On each side of a spraying drone two landing legs stand parallel, 130 mm apart between axes, and need a tie near the top. Each leg, 19.05 mm across, carries a clamping tee whose branch points at the other leg; the branch has a 19.05 mm seat and ends 40 mm from the leg's axis. If the machine lands on one leg first, the tie may have to pass 220 N, upward along the legs, to its neighbour. Rain, mud and spray reach it. The yearly need is 2,000.

The tees want a round bar of 19.05 mm, and tube gives the stiffness at least mass. I saw it from drawn 6061 with a 1.5 mm wall and anodise it against the spray.

At 110 mm long, each end stops 10 mm from a leg's axis, about half a millimetre short of the leg's skin. That leaves 30 mm in each tee for the clamp to grip. A longer tie would meet the legs before the tees closed.

Between the tees 50 mm is free. Passing 220 N across it bends the tube by 220 x 25 = 5.5 N·m at each mouth, or 16 MPa. There are no holes: the clamps hold by friction.

The model, in FreeCAD:

```python
"""Side brace."""

import FreeCAD as App
import Part
from FreeCAD import Vector

LEG_D, LEG_WALL = 19.05, 1.5
BRACE_L = 110


def tube(d, wall, length):
    """Feature: a length of round tube up from z = 0."""
    outer = Part.makeCylinder(d / 2, length)
    inner = Part.makeCylinder(d / 2 - wall, length)
    return outer.cut(inner)


brace = tube(LEG_D, LEG_WALL, BRACE_L)

result = brace
Part.show(result)
```
